Between the lid of a pool robot and its left side frame (left as seen from the front) runs an open gap, which a visible silver panel has to close. Measure x outward from the centre plane, y from the middle toward the rear, and z up from the underside of the tracks. The lid's edge above it curves from x 105, z 156 at y −196 through x 139, z 173 at −79 to x 147, z 179 at 10, and behind that it rises to z 181 at 24, to swing clear. The frame's top below, from x 174 in to 150 (123 at y −175), rises straight from z 105 at y −155 to 118 at 24, and in front rounds down with a 62 mm radius. Behind the panel, and meant to be flush with it, stands the shell, whose front edge leans from y 24.3 at z 118 to y 25 at z 180; its face there is at x 166.8 at z 118, 162 at 170 and 150.5 at 180. Two screw seats are under it, at (92, −173, 155) and (138, 12, 162.5), for 4.2 mm screws from above that must vanish under the lid. The panel gets sun, pool water and knocks but carries no load. One per robot, 30,000 a year.

This is a skin that has to meet three neighbours neatly. I mould it in silver ASA, 2.5 mm thick, since the colour goes through and won't flake in pool water.

The surface follows both edges from front to rear, with a crease below the lid and a slight belly under it that stiffens the long wall. It keeps 0.15 mm back from the middle of the lid's seam and 0.3 mm from the frame, so both lines look even up to y 14 and the lid closes freely. Behind that the lid's edge rises, and its line opens to 1.6 mm at the rear end. The gap to the shell grows from 0.3 mm at the foot to 1.2 mm at the top. The two faces are flush only at the foot and the crease. Between these the belly stands 1.3 mm proud of the shell, so it must run out to nothing at the rear end. At its top edge the panel follows the lid and lies 1.9 mm below the shell, whose shoulder must slope down to both ahead of the handle, with the float under it bevelled to suit.

Two tabs reach inward under the lid's edge to the screw seats, each with a 4.6 mm hole. The panel is thus fixed from above, and the shut lid hides the screws. At the front a return about 5.5 mm deep closes the cut end and keeps it from flexing. The mould opens outboard, so both ends have 0.9° of draft. The two screw holes lie across that pull, so each needs a slide, drawn downward.

CAD program (CadQuery, mm):

```python
"""Left trim. It lies at negative X, so the brief's x is -X here; Y and Z are as in the brief."""

import math
import cadquery as cq

WALL, DRAFT = 2.5, 0.6
CLEAR = 4.6
FRONT_TOP = (-193, 152.5)
PILLAR_X, PILLAR_Y, PILLAR_TOP = 138, 12, 160
FRONT_TOWER_X, FRONT_TOWER_Y = 92, -173
FRAME_BOTTOM = 4
FRAME_OUTLINE = [(-213, FRAME_BOTTOM, 37), (213, FRAME_BOTTOM, 37), (213, 90, 76), (142, 126.3, 35), (-213, 100.3, 62)]
LID_SEAM = [(-210, 153.3), (-79, 172.7), (35, 180.2)]
SEAM_GAP = 0.3
TRIM_ROWS = [(105, -195, 156, 109.5, 152, 127.5, -175, 101), (120.5, -160, 161.7, 126.5, 157, 139, -146, 105), (132, -120, 167.6, 140, 162, 149, -112, 108), (139, -75, 173, 149, 165.5, 157.5, -72, 110.5),
             (144, -25, 177.5, 157, 168.5, 163, -25, 114), (147.5, 24, 180, 162, 170, 167, 24, 118)]
TRIM_TABS = [(FRONT_TOWER_X, FRONT_TOWER_Y, FRONT_TOP[1] + WALL), (PILLAR_X, PILLAR_Y, PILLAR_TOP + WALL)]


def tan(degrees):
    return math.tan(math.radians(degrees))


def moved_in(corners, inset):
    """The corners (u, v, radius) with each side moved in; inset is one size, or one for each side."""
    points, count = [cq.Vector(c[0], c[1]) for c in corners], len(corners)
    insets = inset if isinstance(inset, list) else [inset] * count
    hand = math.copysign(1, sum(points[k - 1].cross(points[k]).z for k in range(count)))
    normals = [cq.Vector(0, 0, hand).cross(points[(k + 1) % count] - points[k]).normalized() for k in range(count)]
    result = []
    for k, corner in enumerate(corners):
        a, b, p, q = normals[k - 1], normals[k], insets[k - 1], insets[k]
        bend, r = a.cross(b).z, corner[2] if len(corner) > 2 else 0
        shift = cq.Vector(p * b.y - q * a.y, q * a.x - p * b.x) * (1 / bend) if abs(bend) > 1e-6 else a * p
        result.append((corner[0] + shift.x, corner[1] + shift.y, r and max(r - math.copysign(1, bend * hand) * (p + q) / 2, 0.3)))
    return result


def outline(workplane, corners):
    """A closed wire through corners (u, v) or (u, v, radius)."""
    points = [cq.Vector(c[0], c[1]) for c in corners]
    for k, corner in enumerate(corners):
        here, r = points[k], corner[2] if len(corner) > 2 else 0
        run = [here]
        if r:
            back, on = (points[k - 1] - here).normalized(), (points[(k + 1) % len(points)] - here).normalized()
            half = back.getAngle(on) / 2
            run = [here + back * (r / math.tan(half)), here + (back + on).normalized() * (r / math.sin(half) - r), here + on * (r / math.tan(half))]
        start = run[0]
        workplane = workplane.lineTo(start.x, start.y) if k else workplane.moveTo(start.x, start.y)
        if r:
            workplane = workplane.threePointArc((run[1].x, run[1].y), (run[2].x, run[2].y))
    return workplane.close()


def under_seam(lift=0):
    """All that lies below the seam between lid and trims."""
    a, b, c = [(y, z + lift) for y, z in LID_SEAM]
    return (
        cq.Workplane("YZ", origin=(-200, 0, 0))
        .moveTo(*a)
        .threePointArc(b, c)
        .lineTo(c[0], 60)
        .lineTo(a[0], 60)
        .close()
        .extrude(400)
    )


def trim_section(row):
    """The sketch plane of a station, and the outer face's corners on it; they run on past both edges."""
    top_x, top_y, top_z, crease_x, crease_z, foot_x, foot_y, foot_z = row
    rise = cq.Vector(0, top_y - foot_y, top_z - foot_z)
    lean = tan(1.5 * DRAFT)                                         # draft on both ends
    along = cq.Vector(1, lean, 0)
    plane = cq.Plane(origin=(0, foot_y - lean * crease_x, foot_z), xDir=along, normal=along.cross(rise))
    top, crease, foot = cq.Vector(top_x, rise.Length), cq.Vector(crease_x, rise.Length * (crease_z - foot_z) / rise.z), cq.Vector(foot_x, 0)
    belly = (crease + foot) * 0.5 + cq.Vector(0.6 + (foot_x - crease_x) / 7, 0)
    over, under = top + (top - crease).normalized() * 6, foot + (foot - belly).normalized() * 8
    return plane, [(over.x, over.y), (crease.x, crease.y), (belly.x, belly.y, 90), (under.x, under.y)]


def trim_skin(inset=0):
    sections = []
    for row in TRIM_ROWS:
        plane, face = trim_section(row)
        corners = moved_in(face + [(70, face[-1][1]), (70, face[0][1])], [inset] * 3 + [-inset] * 3)
        sections.append(outline(cq.Workplane(plane), corners).val())
    return cq.Workplane(obj=cq.Solid.makeLoft(sections))


def make_right_trim():
    within, (plane, face) = trim_skin(WALL / 2), trim_section(TRIM_ROWS[0])
    trim = trim_skin().cut(trim_skin(WALL))

    nose = moved_in(face + [(70, face[-1][1]), (70, face[0][1])], [5.5, 5.5, 5.5, 0, 0, 0])[:4]
    nose += [(175, nose[-1][1]), (175, nose[0][1])]
    trim = trim.union(outline(cq.Workplane(plane), nose).extrude(-2.2).intersect(within))

    trim = trim.intersect(under_seam(-SEAM_GAP / 2))
    trim = trim.cut(outline(cq.Workplane("YZ", origin=(100, 0, 0)), moved_in(FRAME_OUTLINE, -0.3)).extrude(80))

    for x, y, z in TRIM_TABS:
        plan = outline(
            cq.Workplane("XY", origin=(0, 0, z - 1)),
            [(x - 6, y - 6, 4), (x + 32, y - 8), (x + 32, y + 9), (x - 6, y + 6, 4)],
        ).extrude(4)
        profile = (
            cq.Workplane("XZ", origin=(0, y + 10, 0))
            .polyline([(x - 6, z), (x + 15, z), (x + 32, z - 0.3), (x + 32, z + 2.53), (x - 6, z + 2.13)])
            .close()
            .extrude(20)
        )
        trim = trim.union(plan.intersect(profile).intersect(within))
        trim = trim.cut(
            cq.Workplane(obj=cq.Solid.makeCone(CLEAR / 2, CLEAR / 2 - WALL * tan(DRAFT), WALL, cq.Vector(x, y, z), cq.Vector(0, 0, 1)))
        )
    return trim


def make_left_trim():
    return make_right_trim().mirror("YZ")


result = make_left_trim()
```
